This is the back cover of a robot's head, and the way out for 64 m³/h of air from two fans below. One per robot, 200 a year.

Heights count from the shoulder it stands on. A light ring lies on top at 321 mm.

The front half of the head meets it on the upright plane through the head's axis. There the outline is 302 wide up to 274, then widens to 332 at 283 and stays so to the top. The round part has a radius of 166. The seams should be even, about 1 mm between the halves.

Four brackets with M4 nuts bear on the inside, 25° to each side of the rear, at 14 and 302 up. A round plate of 324 diameter fills the top 5 mm.

No finger may get in. The cover is wiped with peroxide solution, and staff push the robot by it with up to 125 N.

A large, thin, curved cover at 200 a year suits ABS sheet formed over a tool. The front half has the same outline, so one tool can form both. The wall is 3 mm, which leaves an inside radius of 163, just clear of the 324 mm plate.

The sheet comes off towards the rear, so the two side flats lean by 3°. They end under a sloping brow instead of a sharp ledge, which the sheet can follow. Trimming takes 0.5 off at the joint, top and bottom, for even seams.

Eight slots of 120 x 6 mm are routed across the back at a pitch of 14, leaving bars of 8. They stop fingers and open 5,700 mm², so 64 m³/h leaves at about 3 m/s.

Four 4.5 mm holes match the brackets, with screws reached from outside. Paint protects the surface from wiping.

CAD program (CadQuery, mm):

```python
"""Rear head shell."""

import math
import cadquery as cq

WALL = 3
DRAFT = 3
SLOPE = math.tan(math.radians(DRAFT))
SEAM = 0.5
RUN_OUT = 12  # the form runs on three times so far past the top and the bottom
SHOULDER_Z = 962
SHOULDER_H = 60
SHOULDER_TOP = SHOULDER_Z + SHOULDER_H
HEAD_R, HEAD_FLAT, HEAD_TOP, BROW_Z = 166, 151, 1343, 1300
HEAD_H = HEAD_TOP - SHOULDER_TOP
VENTS, VENT_W, VENT_H, VENT_PITCH, VENT_Z = 8, 120, 6, 14, 1130
PLATE_T = 5
BRACKET_HOLE = 14
HEAD_BRACKETS = (155, -155)
CLEAR = {3: 3.4, 4: 4.5, 5: 5.5, 6: 6.6}


def head_form(inset):
    """The front half of the head: round, with a flat at each side under the brow."""
    r = HEAD_R - inset
    brow = BROW_Z - SHOULDER_TOP + 0.57 * inset
    form = (
        cq.Workplane("XY", origin=(0, 0, -3 * RUN_OUT))
        .moveTo(-r, 0)
        .threePointArc((0, -r), (r, 0))
        .close()
        .extrude(HEAD_H + 6 * RUN_OUT)
    )

    def outline(s, y):
        flat, ledge = HEAD_FLAT - inset - y * SLOPE, brow + y * SLOPE
        return [
            (s * flat, -4 * RUN_OUT),
            (s * (flat + 40), -4 * RUN_OUT),
            (s * (flat + 40), ledge + 20),
            (s * flat, ledge - 4),
        ]

    for s in (1, -1):
        side = (
            cq.Workplane("XZ")
            .polyline(outline(s, 0))
            .close()
            .workplane(offset=HEAD_R)
            .polyline(outline(s, HEAD_R))
            .close()
            .loft(ruled=True)
        )
        form = form.cut(side)
    return form


def head_half():
    bounds = cq.Workplane("XY", origin=(0, -SEAM - HEAD_R, SEAM)).box(
        3 * HEAD_R, 2 * HEAD_R, HEAD_H - 2 * SEAM, centered=(True, True, False)
    )
    return head_form(0).cut(head_form(WALL)).intersect(bounds)


HEAD_SCREW_ZS = [BRACKET_HOLE, HEAD_H - PLATE_T - BRACKET_HOLE]
VENT_ZS = [VENT_Z - SHOULDER_TOP + k * VENT_PITCH for k in range(VENTS)]


def make_rear_head_shell():  # built facing the front and turned round in the robot
    front = cq.Workplane("XZ", origin=(0, -HEAD_R, 0))
    vents = (
        front.pushPoints([(0, z) for z in VENT_ZS])
        .slot2D(VENT_W, VENT_H)
        .extrude(20, both=True)
    )
    shell = head_half().cut(vents)
    for a in HEAD_BRACKETS:
        screws = (
            cq.Workplane("XZ", origin=(0, -HEAD_R, 0))
            .pushPoints([(0, z) for z in HEAD_SCREW_ZS])
            .circle(CLEAR[4] / 2)
            .extrude(2 * WALL, both=True)
            .rotate((0, 0, 0), (0, 0, 1), a - 180)
        )
        shell = shell.cut(screws)
    return shell


result = make_rear_head_shell()
```
